Two parallel aluminium plates of a robot's gripper, each 335 mm long and 6 mm thick, are held apart by one of these on each side; 40 a year are needed. The plates' middle planes are 94 mm apart. Each plate edge has four M3 threads at even spacing, the outer ones 20 mm from the plate's ends. A carton on the front plate loads each side with 74 N along the plates and 15 N m in the same plane. On one side a hose clip is fixed by two M3 screws, 33 and 83 mm from the plates' upper end and 7 mm inward from the rear plate's middle plane. Fitters must see and reach the tubes between the plates, and every gram costs payload.

The load lies in the part's own plane, so a thin sheet does it, and most of the sheet can go. I laser-cut it from 3 mm 6061 as a truss of 335 x 106 mm.

Two long bars, 19 and 17 mm wide, lie along the plates' edges and take the eight screws in 3.4 mm holes. Between them are three bays, each with a K of braces, so the shear runs along bars instead of bending a frame. Posts of 9 mm part the bays. If one brace, 9.4 mm wide, took the whole 74 N, it would carry 128 N along its length, or 128 / 28 = 5 MPa, so strength doesn't set the width. The openings show the tubes and let fingers in.

The hose clip's two M3 threads are cut in the wider bar. Every piece has them, so one part serves both sides. The openings' corners have 2 mm radii.

CAD program (build123d, mm):

```python
"""Truss."""

import math
from functools import cache
from typing import NamedTuple
from build123d import *

HERE = Location()
PITCH = {2.5: 0.45, 3: 0.5, 4: 0.7, 5: 0.8, 6: 1, 8: 1.25, 10: 1.5, 12: 1.75, 16: 2, 20: 1.5}
TAP_DRILL = {2.5: 2.05, 3: 2.5, 4: 3.3, 5: 4.2, 6: 5, 8: 6.8, 10: 8.5, 12: 10.2, 16: 14, 20: 18.5}
CLEARANCE = {2.5: 2.9, 3: 3.4, 4: 4.5, 5: 5.5, 6: 6.6, 8: 9, 10: 11, 12: 13.5, 16: 17.5}
DRILL_POINT = 0.3               # height of a 118 degree point, in diameters


def corners(points):
    """A closed outline as (start, end, signed radius) runs. A point is (u, v), (u, v, fillet radius) or (u, v, -chamfer)."""
    ends = []
    for before, point, after in zip(points[-1:] + points[:-1], points, points[1:] + points[:1]):
        corner, size = Vector(point[:2]), point[2] if len(point) > 2 else 0
        back, on = (Vector(before[:2]) - corner).normalized(), (Vector(after[:2]) - corner).normalized()
        reach = size / math.tan(math.radians(back.get_angle(on)) / 2) if size > 0 else -size
        ends.append((corner + back * reach, corner + on * reach, math.copysign(size, on.cross(back).Z) if size > 0 else 0))
    runs = [run for this, following in zip(ends, ends[1:] + ends[:1]) for run in (this, (this[1], following[0], 0))]
    return [((a.X, a.Y), (b.X, b.Y), radius) for a, b, radius in runs if (a - b).length > 1e-6]


def outline(points, plane=Plane.XY):
    """The sketch inside a closed outline."""
    with BuildSketch(plane) as sketch:
        with BuildLine():
            for start, end, radius in corners(list(points)):
                if radius:
                    RadiusArc(start, end, -radius)
                else:
                    Line(start, end)
        make_face()
    return sketch.sketch


def slab(points, z0, z1, frame=HERE, mode=Mode.ADD):
    """Extrudes an outline from z0 to z1 of the frame."""
    plane = Plane(frame * Pos(0, 0, min(z0, z1)))
    return extrude(outline(points, plane), abs(z1 - z0), dir=plane.z_dir, mode=mode)


def rectangle(u0, u1, v0, v1, corner=0):
    return [(u0, v0, corner), (u1, v0, corner), (u1, v1, corner), (u0, v1, corner)]


def grid(xs, ys, z=0):
    return [Pos(x, y, z) for x in xs for y in ys]


class Drilled(NamedTuple):
    """A drilled hole that enters at the frame's origin and runs against its z."""
    at: Location
    d: float
    depth: float
    tap: float = 0
    thread: float = 0
    sink: float = 0
    ream: float = 0


def tapped(places, m, thread):
    return [Drilled(at, TAP_DRILL[m], thread + 3 * PITCH[m], m, thread) for at in places]


def tapped_through(places, m, wall):
    return tapped(places, m, wall + 2 * PITCH[m] + 0.2)


def drill(holes):
    """Cuts the holes from the part that is being built."""
    tools = []
    for hole in holes:
        r = hole.d / 2
        if hole.tap:
            side = [(hole.tap / 2, 0.01), (hole.tap / 2, -hole.thread), (r, -hole.thread)]
        elif hole.ream:
            side = [(hole.ream / 2, 0.01), (hole.ream / 2, 0.3 - hole.depth), (r, 0.3 - hole.depth)]
        elif hole.sink:
            side = [(hole.sink / 2 + 0.3, 0.3), (r, r - hole.sink / 2)]
        else:
            side = [(r, 0.01)]
        profile = [(0, side[0][1]), *side, (r, -hole.depth), (0, -hole.depth - DRILL_POINT * hole.d)]
        tools.append(Solid.revolve(Face(Wire.make_polygon([(u, 0, v) for u, v in profile])), 360, Axis.Z).moved(hole.at))
    add(tools, mode=Mode.SUBTRACT)


HOSE_CLIP_SCREWS = grid((-25, 25), [0], 6)
ALONG_X = Plane.YZ


def punch(places, d, depth):
    """Round holes of a laser-cut piece."""
    add([Solid.make_cylinder(d / 2, 2 * depth).moved(at * Pos(0, 0, -depth)) for at in places], mode=Mode.SUBTRACT)


HAND_X, HAND_TOP, HAND_BOTTOM, HAND_PLATE_T, TRUSS_T = 105, 50, -285, 6, 3
BACK_Z, CUP_PLATE_Z = 36, 130
CUP_FACE = CUP_PLATE_Z + HAND_PLATE_T
TRUSS_BAYS, TRUSS_BAR = 3, 9
TRUSS_SCREW_YS = [HAND_BOTTOM + 20 + k * (HAND_TOP - HAND_BOTTOM - 40) / 3 for k in range(4)]
HOSE_CLIP_AT = Pos(HAND_X + TRUSS_T, -8, BACK_Z + 10) * ALONG_X.location
TRUSS_SCREWS = grid(TRUSS_SCREW_YS, (BACK_Z + HAND_PLATE_T / 2, CUP_PLATE_Z + HAND_PLATE_T / 2))
TRUSS_HOLES = tapped_through([Pos(HOSE_CLIP_AT.position.Y + at.position.X, HOSE_CLIP_AT.position.Z, TRUSS_T) for at in HOSE_CLIP_SCREWS], 3, TRUSS_T)


@cache
def make_truss():
    """Drawn flat: x runs up along the plates, whose upper end is at x = 50; y runs from the rear plate's middle plane, at y = 39, to the front plate's, at y = 133. Each bay has a K of braces."""
    near, far, bay = BACK_Z + 16, CUP_FACE - 14, (HAND_TOP - HAND_BOTTOM - 24 + TRUSS_BAR) / TRUSS_BAYS
    with BuildPart() as truss:
        slab(rectangle(HAND_BOTTOM, HAND_TOP, BACK_Z - 3, CUP_FACE + 3, 3), 0, TRUSS_T)
        for k in range(TRUSS_BAYS):
            y0 = HAND_BOTTOM + 12 + k * bay
            y1, mid, gap = y0 + bay - TRUSS_BAR, y0 + (bay - TRUSS_BAR) / 2, TRUSS_BAR * 0.6
            for window in ([(y0 + gap, near), (y1 - gap, near), (mid, far - 1.6 * gap)], [(y0, near + 1.6 * gap), (mid - gap, far), (y0, far)], [(y1, near + 1.6 * gap), (y1, far), (mid + gap, far)]):
                slab([(*corner, 2) for corner in window], 0, TRUSS_T, mode=Mode.SUBTRACT)
        punch(TRUSS_SCREWS, CLEARANCE[3], TRUSS_T)
        drill(TRUSS_HOLES)
    return truss.part


result = make_truss()
```
